Temperature and level sensors screw into the end wall of a heated washing tank. Each needs a threaded socket that becomes part of the wall: four per tank, 48 a year.

Datum: the wall's outer face, on the socket's axis.

- The wall is 3 mm thick and has a 28.4 mm hole. Nothing may stand proud inside, where sludge would collect.
- The sensor has a G1/2 male thread, 14 mm long, and a probe up to 17 mm in diameter that passes through the socket. It seals with a ring on the socket's outer end, which needs a flat face at least 30 mm across.
- Foam 25 mm thick covers the wall outside, with a slot 41 mm wide for the socket. The sensor's hexagon must stay clear of the foam so that a spanner can reach it.

The bath is alkaline detergent up to 70 °C. At the lowest socket it stands 840 mm deep, or 943 mm with the tank full to the brim, so the pressure is at most 9.3 kPa. Sensors are changed on site.

Three millimetres of sheet can't hold a G1/2 thread, so a thick-walled boss is welded in. It is turned from stainless 304 bar, which welds to the tank and stands the detergent.

A spigot 28 mm in diameter and 3 mm long fills the wall's hole and ends flush with the wet face. It has 0.4 mm of play, enough to drop in and still centre the socket for welding. The 35 mm body behind it forms a shoulder that sets the depth.

The body stands 32 mm out from the wall. That brings the sealing face 7 mm clear of the 25 mm foam, so a spanner fits on the sensor. With a 0.5 mm chamfer, the face is flat to 34 mm across, more than the 30 mm the seal needs. The body also leaves 3 mm on each side in the foam's slot.

The G1/2 thread runs right through. Its core of about 18.6 mm lets the 17 mm probe pass.

The model, in CadQuery:

```python
"""Sensor socket."""

import cadquery as cq

G_HALF = 20.96
TANK_SHEET = 3
SENSOR_SOCKET = (G_HALF, 35, 28, 32)


def turned(points):
    """A profile of (diameter, z), revolved about z."""
    return (
        cq.Workplane("XZ")
        .polyline([(d / 2, z) for d, z in points])
        .close()
        .revolve(360, (0, 0, 0), (0, 1, 0))
    )


def weld_socket(thread, outside, spigot, length):
    return turned([
        (thread, -TANK_SHEET),
        (spigot, -TANK_SHEET),
        (spigot, 0),
        (outside, 0),
        (outside, length - 0.5),
        (outside - 1, length),
        (thread, length),
    ])


result = weld_socket(*SENSOR_SOCKET)
```
